- Closes the underside of a hollow sensor arm on a field robot and carries a dome camera below each end.
- Datum: middle of the top face of the 80 mm wide steel cross tube that the arm is welded to; x forward.
- The arm's two side plates stand 72 mm apart inside. Their lower edges run level at z = 0 from x = -36 to 1,068. Behind that they climb at 60 degrees to z = 205, then run level back to x = -256.
- Cameras, 0.26 kg each: at x = 1,030 and at x = -221. Each has two M4 screws from below, 28 mm before and behind its centre, and a lead that leaves upward at the centre.
- Four leads drop out at x = 162, through a grommet for a 30 mm hole.
- Rain, dust, jolts of 3 g.
- 10 a year.

The underside has to follow a line with two 60 degree corners and be welded along both edges and to a steel tube. I make it from one strip of 2 mm S235, laser-cut and folded twice with a 2 mm inner radius. Three separate strips would add two cross seams, just where water runs down the slope.

The strip is 72 mm wide and fills the space between the side plates. A jolted camera pulls with only 0.26 × 9.81 × 3 = 8 N, so thickness is set by welding and threads. Two millimetres is too thin for a tapped M4, so each camera screw gets a clinch nut in a 5.4 mm hole, pressed in from above where the screw pulls it tight. A 16 mm hole between each pair passes the camera's lead, and the 30 mm hole takes the grommet. The cut edges are broken by 0.3 mm so that the powder coat holds on them.

The part in build123d (millimetres):

```python
"""Arm floor. z = 0 is the top face of the cross tube, but x = 0 lies 772 in front of the tube's middle: add 772 to an x here to get the brief's."""

import math
from functools import cache
from build123d import *

def tan(degrees):
    return math.tan(math.radians(degrees))


Z = Vector(0, 0, 1)
SIDES = (-1, 1)
CLINCH_HOLE = {4: 5.4, 5: 6.4, 6: 8.7}
EDGE_BREAK = 0.3  # on pieces too large to tumble, tube mouths and free edges are brushed to this chamfer before the coat
EDGE_LEAST, EDGE_SEAM = 10, (20, 90)  # the shortest edge that is brushed; the lengths of those that run into a folded corner, where the chamfer stops at the bend
SHEET = 2
TUBE_H = 100
TOP_Z = 1025
ARM_W = 76
ARM_SLOPE = 60
ARM_Z, ARM_HEAD_Z = TOP_Z + TUBE_H / 2, 1280  # undersides
ARM_BACK, ARM_KNEE, ARM_FRONT, ARM_NOSE = -1070, -808, 338, 42
ARM_NECK = ARM_KNEE - (ARM_HEAD_Z - ARM_Z) / tan(ARM_SLOPE)
DOMES = [(-993, ARM_HEAD_Z), (258, ARM_Z)]
DOME_SCREW = 28
ARM_LOOM_X = -610


def place(origin, z=Z, x=None):
    """A location with its z, and if given its x, along those ways."""
    return Plane(origin, x_dir=x, z_dir=z).location


def drill(points, way, d, depth):
    """Holes of diameter d that enter at the points and run along way."""
    with Locations(*[place(p, way) for p in points]):
        Cylinder(d / 2, depth, align=(Align.CENTER, Align.CENTER, Align.MIN), mode=Mode.SUBTRACT)


def outline(plane, corners):
    """A sketch through the corners (x, y); a third number rounds that corner."""
    area = sum(a[0] * b[1] - b[0] * a[1] for a, b in zip(corners, [*corners[1:], corners[0]]))
    with BuildSketch(plane) as sketch:
        Polygon(*[c[:2] for c in corners[::1 if area > 0 else -1]], align=None)
        for x, y, r in [c for c in corners if len(c) == 3]:
            fillet(sketch.vertices().sort_by_distance((x, y, 0))[0], r)
    return sketch.sketch


def flange(face, a, b, t, reach, angle=90, wing=0, r=None):
    """Folds a leg from the edge a-b of a sheet that lies on face, with its metal left of the edge. Gives the leg's plane: x runs from b to a, y outward."""
    r = r or t
    a, b, up = face.from_local_coords(a), face.from_local_coords(b), face.z_dir
    along = (b - a).normalized()
    hinge = Axis(a + up * (t + r), -along) if angle > 0 else Axis(a - up * r, along)
    revolve(Face(Wire.make_polygon([a, b, b + up * t, a + up * t])), hinge, abs(angle))
    origin, lifted = [Vector(Vertex(p).rotate(hinge, abs(angle))) for p in (b, b + up)]
    leg, length = Plane(origin, x_dir=-along, z_dir=lifted - origin), (b - a).length
    if reach:
        extrude(outline(leg, [(-wing, 0), (length + wing, 0), (length + wing, reach), (-wing, reach)]), t, dir=leg.z_dir)
    return leg


def rectangle(x0, x1, y0, y1):
    """Corners whose edges 0 to 3 lie at y0, x1, y1 and x0."""
    return [(x0, y0), (x1, y0), (x1, y1), (x0, y1)]


def square_edges(piece, least):
    """Its straight, square edges of at least that length, each with the normals of its two faces."""
    normals = {}
    for face in piece.faces():
        for line in face.edges().filter_by(GeomType.LINE):
            normals.setdefault(line, []).append(face.normal_at(line.center()))
    return {line: ways for line, ways in normals.items() if line.length >= least and abs(ways[0].dot(ways[-1])) < 0.01}


def break_edges(sheet, edge, seams=False):
    """Chamfers both sides of a sheet's cut edges; seams: it has folded corners. With no edge it stays as laser and brake leave it."""
    if edge:
        chamfer(list(square_edges(sheet, EDGE_SEAM[1] if seams else EDGE_LEAST)), edge)
    if edge and seams:
        corner = [(-1.5 * edge, edge / 2), (edge / 2, -1.5 * edge), (edge / 2, edge / 2)]
        add([Solid.extrude(Face(Wire.make_polygon([line @ 0 + a * u + b * v for u, v in corner])), line @ 1 - line @ 0) for line, (a, b) in square_edges(sheet, EDGE_SEAM[0]).items()], mode=Mode.SUBTRACT)


ARM_LOWER = [(ARM_BACK + ARM_NOSE, ARM_HEAD_Z - ARM_Z), (ARM_NECK, ARM_HEAD_Z - ARM_Z), (ARM_KNEE, 0), (ARM_FRONT - ARM_NOSE, 0)]


def arm_strip(line, shift):
    """A strip with two folds between the arm's sides; its underside lies shift above the line."""
    half, setback = ARM_W / 2 - SHEET, tan(ARM_SLOPE / 2)
    knee, neck = (2 * SHEET + shift) * setback, (SHEET - shift) * setback
    face = Plane.XY.offset(line[3][1] + shift)
    extrude(outline(face, rectangle(line[2][0] + knee, line[3][0], -half, half)), SHEET)
    slope = math.dist(line[1], line[2]) - knee - neck
    leg = flange(face, (line[2][0] + knee, half), (line[2][0] + knee, -half), SHEET, slope, ARM_SLOPE)
    flange(leg, (2 * half, slope), (0, slope), SHEET, line[1][0] - line[0][0] - neck, -ARM_SLOPE)


DOME_NUTS = [(x + s * DOME_SCREW, 0, z - ARM_Z + SHEET) for x, z in DOMES for s in SIDES]


@cache
def make_arm_floor(edge=EDGE_BREAK):
    with BuildPart() as floor:
        arm_strip(ARM_LOWER, 0)
        drill(DOME_NUTS, -Z, CLINCH_HOLE[4], SHEET)
        drill([(x, 0, z - ARM_Z) for x, z in DOMES], Z, 16, SHEET)
        drill([(ARM_LOOM_X, 0, 0)], Z, 30, SHEET)
        break_edges(floor, edge)
    return floor.part


result = make_arm_floor()
```
